The upright column of a robot's camera head is a flameproof chamber of over two litres, and this part closes its top, a flat steel face 140 mm across with a bore of 100 mm. Screw heads of the drive inside reach up to 24 mm below that face, and the cap must come off from above to adjust the drive. It has to hold 9.5 bar, and 14 bar in test, with a joint at least 12.5 mm long beside any seal and a gap of no more than 0.15 mm at the limits of tolerance, in rain and sun from −20 to 60 °C; 120 are needed a year.

A flat lid would need a wide face joint, and the column's rim is only 20 mm wide. A spigot in the bore puts the flame path downwards instead. It is 20 mm long, which stays 4 mm clear of the screw heads below.

An O-ring sits near its top, and under the groove about 15 mm of plain joint remains. The spigot is 99.95 mm across; the 0.05 mm gap leaves room for tolerances within the permitted 0.15.

Pressure lifts the cap with 0.95 × π/4 × 100² = 7.5 kN. Four M3 screws of class 12.9 take 1.9 kN each, about 370 MPa, and 550 MPa in the test. They stand on a 112 mm circle, outside the spigot, so their holes never meet the flame path.

I turn it from 304, which needs no paint in the joint, and polish the outside. The disc is 12 mm thick in the middle, and the spigot is hollowed out to 90 mm to save mass.

The model, in CadQuery:

```python
"""Column cap."""

import cadquery as cq

CLEAR = {2: 2.4, 2.5: 2.9, 3: 3.4, 4: 4.5, 5: 5.5, 6: 6.6, 8: 9, 10: 11}

COLUMN_D = 140
COLUMN_CAP_PCD = 112
LID_T = 9
SPIGOT_L = 20
O_RING_DEPTH = 1.6
O_RING_WIDTH = 2.7
LID_RING = -4.2
COLUMN_GAP = 0.05
COLUMN_RING_BORE = 100
LID_FLOOR = 12

d = COLUMN_D
bore = COLUMN_RING_BORE
inner = COLUMN_RING_BORE - 10
gap = COLUMN_GAP
spigot = bore - gap

# A lid with its spigot below z = 0
lid = cq.Workplane("XY").circle(d / 2).extrude(LID_T).faces(">Z").edges().chamfer(0.7)
plug = cq.Workplane("XY").circle(spigot / 2).extrude(-SPIGOT_L).faces("<Z").edges().chamfer(0.7)

# The hollow, up to the floor of the lid
hollow = (
    cq.Workplane("XY", origin=(0, 0, -SPIGOT_L))
    .circle(inner / 2)
    .extrude(SPIGOT_L + LID_T - LID_FLOOR)
)

# A groove for a 2 mm O-ring in the spigot, from LID_RING upward
ring_groove = (
    cq.Workplane("XY", origin=(0, 0, LID_RING))
    .circle(bore / 2)
    .circle(spigot / 2 - O_RING_DEPTH)
    .extrude(O_RING_WIDTH)
)

# Clearance holes for ISO 10642 screws, down from the top of the lid
result = (
    lid.union(plug)
    .cut(hollow)
    .cut(ring_groove)
    .faces(">Z")
    .workplane(origin=(0, 0, LID_T))
    .polarArray(COLUMN_CAP_PCD / 2, 0, 360, 4)
    .cskHole(CLEAR[3], 2.24 * 3, 90)
)
```
